An optical read head, 18 mm long, 4.7 wide and 9 tall, must be held still beside a moving glass scale, with its middle 8.5 mm above the floor of an aluminium case. Measured along the travel from the head's middle, the floor has M2.5 threads at −13.5 and +24.5 mm, and the head takes two M2 screws 13 mm apart, which come down through it and reach 3 mm beyond. A wall stands 2.5 mm to one side of the head's centre line and the carriage passes 2.8 mm to the other; beyond +10 mm the carriage also sweeps over the floor, leaving 3.9 mm of height. It bears only the head's 3 g and the tug of its lead, and 600 are made yearly.

The head's middle is to be 8.5 mm up and half its height is 4.5, so the block's seat stands 4.0 mm above the floor. I mill it from 6061 bar and anodise it.

The raised part is 18 × 4.7 mm, exactly the head's footprint, because there is no room on either side. Its two M2 threads go right through, so the 3 mm of screw never bottoms. The fixing screws can't lie under the head, so a foot 1.5 mm thick and 44.4 mm long runs out to both. The carriage passes over its upper end with 3.9 mm of height, and foot plus a low button head take 2.9. The 2.9 mm holes leave play for setting the head to the scale before the screws are tightened.

CAD program (build123d, mm):

```python
"""Read head block. Origin: under the middle of the read head, on the floor."""

from build123d import *

CLEAR = {1.6: 1.8, 2: 2.4, 2.5: 2.9, 3: 3.4}
HEAD_Y = -11.5
HEAD_BLOCK_HOLES = [(HEAD_Y, 31), (HEAD_Y, 69)]
FLOOR_X = 8.5
FOOT_PLATE = 1.5
READ_HEAD, READ_HEAD_Z, READ_HEAD_SCREWS = (9, 4.7, 18), 44.5, 13
HEAD_BLOCK_Z = (27.8, 72.2)
UP = (Align.CENTER, Align.CENTER, Align.MIN)
DOWN = (Align.CENTER, Align.CENTER, Align.MAX)


def bore(d, depth):
    Cylinder(d / 2, depth, align=DOWN, mode=Mode.SUBTRACT)


def brick(x, y, z, mode=Mode.ADD):
    """A box between two values of x, of y and of z."""
    with Locations((x[0], y[0], z[0])):
        Box(x[1] - x[0], y[1] - y[0], z[1] - z[0], align=Align.MIN, mode=mode)


w, tall = READ_HEAD[1] / 2, FLOOR_X - READ_HEAD[0] / 2
with BuildPart() as block:
    brick((-w, w), [z - READ_HEAD_Z for z in HEAD_BLOCK_Z], (0, FOOT_PLATE))
    Box(READ_HEAD[1], READ_HEAD[2], tall, align=UP)
    with Locations((0, 0, tall)), GridLocations(1, READ_HEAD_SCREWS, 1, 2):
        bore(2, tall)
    with Locations(*[(0, z - READ_HEAD_Z, FOOT_PLATE) for _, z in HEAD_BLOCK_HOLES]):
        bore(CLEAR[2.5], FOOT_PLATE)

result = block.part
```
